All positions are from the plate's centre, x by y.

- Carries a printer's glass, 880 x 900 mm with 12 mm corners and 7.9 kg, and evens out the heat under it.
- An 840 mm square heating mat is bonded underneath and brings it to 65 °C.
- It rests on nine points: the centre, and a grid at 0 and ±390 both ways. M4 countersunk screws pass down there; the outer eight have heads 7.5 mm across and 2.2 high.
- An M4 countersunk screw at (-431, -25) holds an earth tag below.
- Nothing may stand above the top face.
- Four clips, 24 wide, grip glass and plate together at x = ±300 on the two edges at y = ±450. Each catches from below, 11 to 16 mm in from the edge.
- Fingers must get under the glass at the middle of those two edges.
- 200 a year. The maker can't mill lengths over 500 mm.

Heat has to travel sideways to the rim that the mat doesn't reach, so the plate is aluminium. It is too large to mill flat, which leaves levelled 5052 sheet, cut by laser and countersunk.

Thickness is 3 mm. The countersinks for the middle and earth screws are 2.2 mm deep, and 2 mm sheet would let those heads break through. At 3 mm the plate weighs 6.4 kg. The cones at the eight outer points are 8.4 mm wide, so that their heads, 2.2 mm high, end flush with the top.

The outline repeats the glass, 880 x 900 with 12 mm corners, so that one clip can hold both edges. Each clip catches in a slot of 25 x 6, whose inner side is 16.5 mm from the edge. The mat begins 30 mm in and stays clear. A half-round notch of 15 mm radius in the middle of each of those edges bares the glass for a finger.

CAD program (build123d, mm):

```python
"""Spreader."""

from build123d import *

BEARER_X = (60, 450, 840)
BED_X = 450
BED_L = 880
BED_W = 900
SPREADER_T = 3
BED_EARTH = (-431, -25)
BED_POINT_Y = (-390, 0, 390)
BED_POINTS = [(x - BED_X, y) for x in BEARER_X for y in BED_POINT_Y]
ADJUSTERS = [p for p in BED_POINTS if p != (0, 0)]  # the middle stands on a post, and the rest is levelled to it
FINGER_NOTCH_D = 30
BED_SCREW_HEAD = (7.5, 2.2)
GLASS_CLIP_X = 300
GLASS_CLIP_W = 24
GLASS_CLIP_CATCH = (10.5, 16.5)
Z = Vector(0, 0, 1)
BOTH = (-1, 1)
BELOW = (Align.CENTER, Align.CENTER, Align.MAX)


def at(point, axis=Z, across=None):
    """A place whose z points along axis and whose x along across."""
    return Plane(origin=point, z_dir=axis, x_dir=across).location


def grid(along, across, centre=(0, 0)):
    return [(centre[0] + i * along / 2, centre[1] + j * across / 2) for i in BOTH for j in BOTH]


def level(points, z):
    return [(x, y, z) for x, y in points]


def drill(points, axis, d, depth):
    """Holes from points on a face that looks along axis."""
    with Locations(*[at(p, axis) for p in points]):
        Cylinder(d / 2, depth, align=BELOW, mode=Mode.SUBTRACT)


def countersink(points, axis, d, depth, head=None):
    """Clearance holes for countersunk screws: ISO 10642, unless a head is given."""
    clear, head = {4: 4.5, 5: 5.5}[d], head or 2.24 * d
    drill(points, axis, clear, depth)
    with Locations(*[at(p, axis) for p in points]):
        Cone(clear / 2, head / 2, (head - clear) / 2, align=BELOW, mode=Mode.SUBTRACT)


with BuildPart() as plate:
    with BuildSketch():
        RectangleRounded(BED_L, BED_W, 12)
        with Locations(*grid(2 * GLASS_CLIP_X, BED_W - sum(GLASS_CLIP_CATCH))):  # the clips catch in these
            RectangleRounded(GLASS_CLIP_W + 1, GLASS_CLIP_CATCH[1] - GLASS_CLIP_CATCH[0], 0.5, mode=Mode.SUBTRACT)
        with Locations(*[(0, s * BED_W / 2) for s in BOTH]):  # a finger lifts the glass here
            Circle(FINGER_NOTCH_D / 2, mode=Mode.SUBTRACT)
    extrude(amount=SPREADER_T)
    countersink(level([(0, 0), BED_EARTH], SPREADER_T), Z, 4, SPREADER_T)
    countersink(level(ADJUSTERS, SPREADER_T), Z, 4, SPREADER_T, 4 + 2 * BED_SCREW_HEAD[1])

result = plate.part
```
